- Closes the back of a six-pole, 240 V terminal block, and backs up its metal inserts.
- Datum: centre of the front face of the flat steel carrier behind it; x along the row of poles, y up, z toward the fitter.
- Housing: 97 x 31.4 mm, its back edge at z = 2 mm. Along top and bottom it has rebates 3.1 mm wide, up to z = 5.5 mm.
- Catches in the housing: four ledges, in slits about 2 mm wide, at x = ±32.8 mm, inner faces at y = ±12.5 mm, front faces at z = 12 mm.
- Inserts: six, 9 x 25 mm, 16.4 mm apart, backs at z = 6.5 mm.
- M3 screws pass at x = ±32.8 mm, y = 0, and clamp the block to the carrier.
- Load: 150 N screwdriver push on any insert, toward the carrier.
- It must hold the inserts in before the block is mounted, without tools.
- Dry, 50 °C air; 10,000 a year.

The base insulates live inserts from a steel carrier, so it is moulded in PA6-GF30 V0. Its flat back is the parting plane, and the mould needs no slides.

- **Plate:** 2 mm thick, filling the space behind the housing. Rims 2.9 mm wide fit the rebates with 0.2 mm of play.
- **Ribs:** one behind each insert, 1.5 x 20 mm. Draft leaves 28 mm² at the top, so a 150 N push gives 5.3 MPa, passed straight to the carrier.
- **Hooks:** four, catching the ledges by about half a millimetre. The stems are 1.1 mm thick and 10 mm long, so snapping in strains them by about 1%. A window under each barb lets the mould form it in a straight pull.
- **Holes:** five of 4 mm, one between each two poles; the M3 screws use two. Once these are tight, the hooks carry nothing.

The part in build123d (millimetres):

```python
"""Terminal base."""

from build123d import *

DRAFT = 0.5
UP = (Align.CENTER, Align.CENTER, Align.MIN)
POLES, POLE_PITCH = 6, 16.4
BLOCK_L = 97
BLOCK_H = 31.4
BASE_T, BASE_RIM, RIB_T, RIB_L = 2, 5.5, 1.5, 20
FIXING_X = 2 * POLE_PITCH
FIXING_HOLE = 4
INSERT_L = 25
END_PLAY = 0.6
SEAT_PLAY = 0.2
INSERT_SEAT = 6.5
RIM_T = (BLOCK_H - INSERT_L - END_PLAY) / 2
LEDGE_Z = 12
HOOK_W, HOOK_D, HOOK_SPAN, HOOK_PLAY, HOOK_WINDOW, BARB, BARB_L = 1.5, 2, 26.4, 0.1, 1.8, 0.9, 2.5


def hook_windows():
    """The openings under the barbs of the base."""
    with BuildPart() as windows:
        with BuildSketch(), GridLocations(2 * FIXING_X, HOOK_SPAN - 2 * BARB + HOOK_WINDOW, 2, 2):
            Rectangle(HOOK_WINDOW, HOOK_WINDOW)
        extrude(amount=LEDGE_Z + HOOK_PLAY, taper=DRAFT)
    return windows.part


windows = hook_windows()
with BuildPart() as base:
    Box(BLOCK_L, BLOCK_H, BASE_T, align=UP)
    with BuildSketch(Plane.XY.offset(BASE_T)):
        with GridLocations(0, BLOCK_H - RIM_T, 1, 2):
            Rectangle(BLOCK_L, RIM_T)
    extrude(amount=BASE_RIM - BASE_T - SEAT_PLAY, taper=DRAFT)
    # Ribs shut the inserts in and take the screwdriver's push
    with BuildSketch(Plane.XY.offset(BASE_T)):
        with GridLocations(POLE_PITCH, 0, POLES, 1):
            Rectangle(RIB_T, RIB_L)
    extrude(amount=INSERT_SEAT - BASE_T, taper=DRAFT)
    with GridLocations(POLE_PITCH, 0, POLES - 1, 1):
        Hole(FIXING_HOLE / 2)
    # Four hooks snap into the slits of the housing
    with BuildSketch(Plane.XY.offset(BASE_T)), GridLocations(2 * FIXING_X, HOOK_SPAN - HOOK_D, 2, 2):
        Rectangle(HOOK_W, HOOK_D)
    extrude(amount=LEDGE_Z + HOOK_PLAY + BARB_L - BASE_T, taper=DRAFT)
    for tip in base.faces().group_by(Axis.Z)[-1]:
        outer = tip.edges().sort_by(lambda e: abs(e.center().Y))[-1]
        chamfer(outer, BARB, 2 * BARB, reference=tip)
    add(windows, mode=Mode.SUBTRACT)

result = base.part
```
